- Joins one end of a level beam to a carriage that runs at right angles to it. Two per arm, 400 a year.
- Datum: the corner where the beam's end meets its rear face, at mid-height.
- Beam: 25 mm high, 15 mm deep, with a T-slot 6.2 mm wide and 6.8 mm deep along the middle of its rear face. M5 holes are tapped through the slot's floor 10 and 24 mm from the end.
- Carriage: a flat face square to the beam, with a slot 6.2 mm wide, for M5 slot nuts 10 mm long, level with the beam's centre. The carriage's middle is 29 mm behind the beam's rear face. Its distance from the beam's end may be chosen, up to 10 mm.
- It also carries a rubber buffer (10 mm diameter, M4 x 6 stud) that stops a second carriage on the beam. That one's end face lies 2 to 28 mm in front of the beam's rear face.
- Behind the beam, a trough begins 34.5 mm from its end. At one end of the beam, the loop of an energy chain (24 mm outer radius) comes out of the trough at full travel. It reaches to 25 mm from the beam's end, 26.5 mm behind the rear face, and lies from 6 mm below mid-height downward.
- Loads: 15 N m about the upright axis, and 11 N m about the beam's length.

Two faces at right angles with 15 N m between them need a gusseted angle. It is milled from 6061-T6, as high as the beam, 25 mm.

One leg, 6 mm thick, lies on the beam's rear face and ends 31 mm from the beam's end, short of the trough. The other, also 6 mm, lies on the carriage and reaches 52 mm back. Two sloping webs, each 6 mm, join them. Their slope clears the chain's loop by 1 mm; the chain may brush them as the buffer gives, so their edges must be broken. The 13 mm gap between the webs gives the screw heads and the key room.

The carriage screws are 24 mm apart, so 15 N m pulls on one of them with 625 N at most. A tongue 6.1 mm wide and 12 mm long fits the carriage's slot between the two nuts and sets the beam level to about 1 degree. It can't hold the 11 N m about the beam's length, which would press its short flanks with over 800 MPa; the aluminium yields at about 275. The clamped screws hold that: it asks 458 N of friction at each, or 3.1 kN of clamping at a friction of 0.15. Tightened to 5 N m, an M5 screw clamps with about 5 kN, and 4.4 kN are left under the 625 N pull.

The carriage leg also runs 28 mm forward past the beam's end. There it holds the buffer in an M4 hole, 22 mm in front of the beam's rear face. A 7 mm hole relieves the inner corner, so the beam's sharp end can seat.

The part in FreeCAD (millimetres):

```python
"""Beam connector. The beam's end lies in the corner at the origin; +x is the side carriage."""

from math import cos, radians, sin

import FreeCAD as App
import Part
from FreeCAD import Vector

RAIL_W = 25
NUT_L = 10
TONGUE_W, TONGUE_H = 6.1, 1.5
CAR_NUT = 12
BUFFER_Z = 22
BEAM_AHEAD = 29  # the beam's back, in front of the side carriages' middle
GUSSET_X, GUSSET_Y, GUSSET_T, GUSSET_TAB, GUSSET_WAY = 31, 52, 6, 28, 13
GUSSET_SCREWS = (10, 24)  # tapped through the beam's core
CLEAR = {3: 3.4, 4: 4.5, 5: 5.5, 6: 6.6}  # ISO 273, medium

X, Y, Z = Vector(1, 0, 0), Vector(0, 1, 0), Vector(0, 0, 1)


def pocket(length, width, corner, axis, radius):
    """A box as high as the screwdriver's way, its edges along axis rounded."""
    box = Part.makeBox(length, width, GUSSET_WAY, corner)
    edges = [e for e in box.Edges if abs(e.tangentAt(e.FirstParameter).dot(axis)) > 0.99]
    return box.makeFillet(radius, edges)


def polar(r, angle):
    return r * cos(radians(angle)), r * sin(radians(angle))


GUSSET = [(GUSSET_T, -GUSSET_TAB), (GUSSET_T, GUSSET_Y), (-2, GUSSET_Y), (-GUSSET_X, GUSSET_T + 2), (-GUSSET_X, 0), (0, 0), (0, -GUSSET_TAB)]
GUSSET_RELIEF, GUSSET_TONGUE = 7, 2 * CAR_NUT - NUT_L - 2
RELIEF_AT = polar(GUSSET_RELIEF / 2 - 0.1, 205)  # leaves the buffer's tab nearly its full thickness

points = [Vector(x, y, -RAIL_W / 2) for x, y in GUSSET]
part = Part.Face(Part.makePolygon(points + points[:1])).extrude(Z * RAIL_W)
part = part.cut(Part.makeCylinder(GUSSET_RELIEF / 2, RAIL_W + 2, Vector(*RELIEF_AT, -RAIL_W / 2 - 1)))
part = part.cut(pocket(2 * GUSSET_X, GUSSET_Y, Vector(-2 * GUSSET_X, GUSSET_T, -GUSSET_WAY / 2), Y, 6))
part = part.cut(pocket(GUSSET_X, 2 * GUSSET_Y - GUSSET_T, Vector(-GUSSET_X, GUSSET_T, -GUSSET_WAY / 2), X, 5))

r = TONGUE_W / 2
y0, y1 = BEAM_AHEAD - GUSSET_TONGUE / 2, BEAM_AHEAD + GUSSET_TONGUE / 2
a, b = Vector(GUSSET_T, y0 + r, -r), Vector(GUSSET_T, y1 - r, -r)
c, d = Vector(GUSSET_T, y1 - r, r), Vector(GUSSET_T, y0 + r, r)
slot = Part.Wire([
    Part.LineSegment(a, b).toShape(),
    Part.Arc(b, Vector(GUSSET_T, y1, 0), c).toShape(),
    Part.LineSegment(c, d).toShape(),
    Part.Arc(d, Vector(GUSSET_T, y0, 0), a).toShape(),
])
part = part.fuse(Part.Face(slot).extrude(X * TONGUE_H)).removeSplitter()

holes = [Part.makeCylinder(CLEAR[5] / 2, GUSSET_T, Vector(0, y, 0), X) for y in (BEAM_AHEAD - CAR_NUT, BEAM_AHEAD + CAR_NUT)]
holes.append(Part.makeCylinder(4 / 2, GUSSET_T, Vector(0, -BUFFER_Z, 0), X))
holes += [Part.makeCylinder(CLEAR[5] / 2, GUSSET_T, Vector(-x, 0, 0), Y) for x in GUSSET_SCREWS]
part = part.cut(holes).removeSplitter()

result = part
Part.show(result)
```
